The stepper at a rover's shoulder has a brake on its back, and a driver board behind that. This part covers the brake and carries the board.
- Datum: the brake's rear face; depths count from it toward the motor's shaft.
- Motor and brake: 42.3 square; the brake is 20 deep. M3 threads on a 31 square in the rear face.
- A magnet, 6 across, stands 4.5 out of the rear face. The board must sit 1.5 beyond its end, on 3 mm spacers, held by the same four screws.
- Leads of 2.5 leave one side face, 10 to either side of the middle, at depths of 11 and 23. They are already fitted when this part goes on.
- Brake and motor give off heat.
- Dust and knocks; one a year.

The board's place fixes the end wall: 4.5 + 1.5 less the 3 mm spacers leaves 3. A 16 hole in its middle frees the magnet, and four 3.4 holes let the screws clamp board, spacers and cover to the brake together.

The rest is a thin cap. It is 43.1 square inside, 0.4 clear of the motor on each side, with 2.1 walls, and it reaches 38 deep, past both leads.

Because the leads are there first, the slots at ±10 run out to the open mouth, and the cap slides on over them. They are 4 wide for the 2.5 leads. A third slot between them stops short, which keeps the wall in one piece there. All three are repeated on the opposite side, so that strips of the warm brake and motor lie open to the air on two sides. Hardly any air can pass between the slots, since the gap round the brake is only 0.4.

PA12 powder printing suits such a thin box with slots, and nylon stands the motor's warmth.

CAD program (CadQuery, mm):

```python
"""Shoulder motor cover."""

import cadquery as cq

CLEAR = {2: 2.4, 2.5: 2.9, 3: 3.4, 4: 4.5, 5: 5.5, 6: 6.6, 8: 9}
STEPPER = 42.3
STEPPER_L = 48
STEPPER_SCREWS = 31
BRAKE_L = 20
MOTOR_COVER_Z = -30
MOTOR_COVER_END = 3


def slab(width, height, corner, z, length):
    return (
        cq.Workplane("XY", origin=(0, 0, z))
        .rect(width, height)
        .extrude(length)
        .edges("|Z")
        .fillet(corner)
    )


MOTOR_BACK = -STEPPER_L - BRAKE_L


def make_motor_cover():
    """Goes over the stepper's brake and carries its driver.

    z = 0 is the motor's front face, and its shaft points to +z. The brake's rear face, from which depths count, lies at z = -68.
    """
    cover = (
        slab(STEPPER + 5, STEPPER + 5, 7, MOTOR_BACK - MOTOR_COVER_END, MOTOR_COVER_Z - MOTOR_BACK + MOTOR_COVER_END)
        .cut(slab(STEPPER + 0.8, STEPPER + 0.8, 5, MOTOR_BACK, BRAKE_L + STEPPER_L))
        .faces("<Z")
        .workplane(origin=(0, 0, 0))
        .rarray(STEPPER_SCREWS, STEPPER_SCREWS, 2, 2)
        .hole(CLEAR[3], MOTOR_COVER_END)
        .faces("<Z")
        .workplane(origin=(0, 0, 0))
        .hole(16, MOTOR_COVER_END)
    )
    for x, end in ((-10, MOTOR_COVER_Z), (0, MOTOR_BACK + 26), (10, MOTOR_COVER_Z)):  # vents; the outer ones run out to the mouth and slide over the leads
        vent = cq.Workplane("XY", origin=(x, 0, MOTOR_BACK + 6)).box(
            4, 2 * STEPPER, end - MOTOR_BACK - 6, centered=(True, True, False)
        )
        cover = cover.cut(vent)
    return cover


result = make_motor_cover()
```
